- Holds the bearing beside an overhung pinion, and carries the worm reducer that drives it.
- Datum: the outer face of a 12 mm bracket plate; outward positive.
- Plate: bore 95.02 mm; four 11 mm holes on a 152 mm circle at 100, 135, 225 and 260°. They can be reached only from inside the bracket.
- Bearing: 6307, 35 × 80 × 21 mm, from −11 to +10 mm. Its outer ring needs a stop on the outward side.
- Reducer: face at +20 mm, with a 95 mm spigot 4 mm high and eight M8 threads on a 115 mm circle, every 45° from 0°.
- The shaft between bearing and reducer is 34.8 mm in diameter.
- Loads: radially at the bearing, 14.7 kN at the rated torque and 17.6 kN at the peak; up to 345 N m of reaction from the reducer.
- Bearing and reducer must share one axis. 150 a year.

Everything here is concentric, so the part is turned from S235 hollow bar, with spigot and bearing seat in one set-up. The 94.98 mm spigot enters the plate by 11.5 mm and holds half of the bearing inside it. The tooth load thus passes into the plate with hardly any lever. The spigot's wall is 7.5 mm.

The 79.99 mm seat ends at a shoulder with a 71 mm bore, which stops the outer ring and clears the shaft. On the far side a 95.02 mm recess, 4.5 mm deep, centres the reducer. It takes a second set-up: the part is held by its flange in soft jaws, and the 71 mm bore, turned together with the seat, is clocked true first, so that bearing and reducer share one axis.

Eight countersunk holes take the reducer's screws from the plate side. Their heads lie flush, as this face seats on the plate. A flange of 172 × 12 mm has four M10 threads for bolts from inside the bracket. At 345 N m each sees 345 / (4 × 0.076) = 1.1 kN of shear.

The model, in CadQuery:

```python
"""Pinion housing. Holds the pinion's bearing, and carries the reducer on the front plate; z = 0 on that plate's outer face."""

from math import cos, radians, sin
import cadquery as cq

PLATE_T, PLATE_GAP = 12, 162
PLATE_OUT = PLATE_GAP / 2 + PLATE_T
END_FLOAT = 0.5
PINION_FACE = 37
PINION_Y = -43
PINION_BEARING = dict(bore=35, outside=80, width=21, land=50)  # 6307-2RS C3; it takes the tooth force off the reducer
HOUSING_FLANGE, HOUSING_FLANGE_T, HOUSING_PCD, HOUSING_D, HOUSING_LENGTH, HOUSING_SPIGOT, HOUSING_BORE = 172, 12, 152, 132, 20, 11.5, 71
HOUSING_ANGLES = (100, 135, 225, 260)
SECONDARY = dict(spigot=95, pcd=115, angles=range(0, 360, 45))
SPIGOT_H = 4
SHAFT_PLAY = 0.02
SHOULDER_END = PINION_FACE + 2
JOURNAL_END = SHOULDER_END + PINION_BEARING["width"]
HOUSING_SEAT, HOUSING_FLOOR = 79.99, JOURNAL_END - PINION_Y - PLATE_OUT  # K7
CLEAR = {3: 3.4, 4: 4.5, 5: 5.5, 6: 6.6, 8: 9, 10: 11, 12: 13.5, 16: 17}
SUNK_HEAD = 17.92  # ISO 10642 M8


def polar(radius, angles):
    return [(radius * cos(radians(a)), radius * sin(radians(a))) for a in angles]


def half_section(*points):
    """The section of a turned piece, from (radius, z) corners."""
    return cq.Workplane("XZ").polyline(points).close()


REDUCER_SCREWS, HOUSING_BOLTS = polar(SECONDARY["pcd"] / 2, SECONDARY["angles"]), polar(HOUSING_PCD / 2, HOUSING_ANGLES)
SPIGOT_BORE = SECONDARY["spigot"] + 0.02

spigot, seat, recess, floor = (SECONDARY["spigot"] - SHAFT_PLAY) / 2, HOUSING_SEAT / 2, SPIGOT_BORE / 2, HOUSING_LENGTH - SPIGOT_H - END_FLOAT
housing = half_section(
    (seat, 1 - HOUSING_SPIGOT), (seat + 1, -HOUSING_SPIGOT), (spigot - 1, -HOUSING_SPIGOT), (spigot, 1 - HOUSING_SPIGOT), (spigot, 0),
    (HOUSING_FLANGE / 2, 0), (HOUSING_FLANGE / 2, HOUSING_FLANGE_T), (HOUSING_D / 2, HOUSING_FLANGE_T), (HOUSING_D / 2, HOUSING_LENGTH),
    (recess + 0.5, HOUSING_LENGTH), (recess, HOUSING_LENGTH - 0.5), (recess, floor), (HOUSING_BORE / 2, floor), (HOUSING_BORE / 2, HOUSING_FLOOR),
    (seat, HOUSING_FLOOR)).revolve(360, (0, 0, 0), (0, 1, 0))
housing = (
    housing.copyWorkplane(cq.Workplane(cq.Plane(origin=(0, 0, 0), xDir=(1, 0, 0), normal=(0, 0, -1))))
    .pushPoints(REDUCER_SCREWS).cskHole(CLEAR[8], SUNK_HEAD, 90)
    .pushPoints(HOUSING_BOLTS).hole(10)
)

result = housing
```
